Nine 13 mm balls run on a 65 mm circle between two bearing rings. We need the piece that keeps them 40 degrees apart, going round with them at 600 r/min in lithium grease, from -15 to 90 °C.

It's fitted from one side, when the balls are already in place but the seals (washers and lips) are not, and must then stay on by itself. Around it, the outer ring's bore is 73.2 and the inner ring is 59.8. On both sides a still steel washer lies 8.3 from the ball plane. A still rubber lip, up to 63.6 across, reaches inward from it to 7.0 from the plane. Touch none of these. Fresh grease comes in on the side away from the one you fit from, so keep that side open. Load is only the push of the balls. 30,000 a year.

A snap cage suits balls that are already in place: a back ring with nine cupped pockets, open on the grease side. It is moulded in PA6-GF30, stiff enough for the ring and springy enough for the fingers.

The pockets have a radius of 6.6 mm, 0.1 over the ball. The fingers rise 1.8 mm past the ball plane and close the mouth to 12.7 mm, so each ball snaps in over 0.3 mm. They are 1.2 mm thick, with 0.8 mm fillets at the foot.

The section is 3.4 mm wide on a 68 mm circle, not on the balls' 65, so that its inner edge clears the rubber lip by 0.5 mm. The back lies 7.6 mm from the ball plane, 0.7 short of the washer. Walls have 1 degree of draft. In the mould a sleeve behind the fingers draws first, and they can then spring off the pocket cores.

The model, in CadQuery:

```python
"""Cage. Snap cage: a back ring with a cupped pocket for each ball, open toward +z."""

import math

import cadquery as cq

BALLS = 9
PITCH_D = 65
CAGE_D, CAGE_W, CAGE_BACK, CAGE_WEB, CAGE_TIP = 68, 3.4, 7.6, 2.4, 1.8
POCKET_R, FINGER_T, FINGER_FOOT, CAGE_DRAFT = 6.6, 1.2, 0.8, 1  # the fingers close 0.3 over a ball
PITCH_R = PITCH_D / 2

draft = math.radians(CAGE_DRAFT)
crown_r = POCKET_R + FINGER_T
crown = (crown_r * math.cos(draft), crown_r * math.sin(draft))
foot = (crown[0] + CAGE_BACK * math.sin(draft), crown[1] - CAGE_BACK * math.cos(draft))

cup = (
    cq.Workplane("YZ", origin=(CAGE_D / 2, 0, 0))
    .moveTo(*foot)
    .lineTo(*crown)
    .threePointArc((0, crown_r), (-crown[0], crown[1]))
    .lineTo(-foot[0], foot[1])
    .close()
    .extrude(CAGE_W, both=True)
)

cage = cq.Workplane("XY", origin=(0, 0, -CAGE_BACK)).circle(CAGE_D / 2 + CAGE_W).extrude(CAGE_WEB)
for i in range(BALLS):
    cage = cage.union(cup.rotate((0, 0, 0), (0, 0, 1), i * 360 / BALLS))

tip_w = CAGE_W - 2 * (CAGE_BACK + CAGE_TIP) * math.tan(draft)
ring = (
    cq.Workplane("XZ")
    .polyline([
        ((CAGE_D - CAGE_W) / 2, -CAGE_BACK),
        ((CAGE_D + CAGE_W) / 2, -CAGE_BACK),
        ((CAGE_D + tip_w) / 2, CAGE_TIP),
        ((CAGE_D - tip_w) / 2, CAGE_TIP),
    ])
    .close()
    .revolve(360, (0, 0, 0), (0, 1, 0))
)
cage = cage.intersect(ring)

# the straight edges where the fingers stand on the web
web_top = CAGE_WEB - CAGE_BACK
cage = (
    cage.edges("%LINE")
    .filter(lambda e: abs(e.Center().z - web_top) < 0.001)
    .fillet(FINGER_FOOT)
)

balls = cq.Workplane("XY").polarArray(PITCH_R, 0, 360, BALLS).sphere(POCKET_R)
result = cage.cut(balls)
```
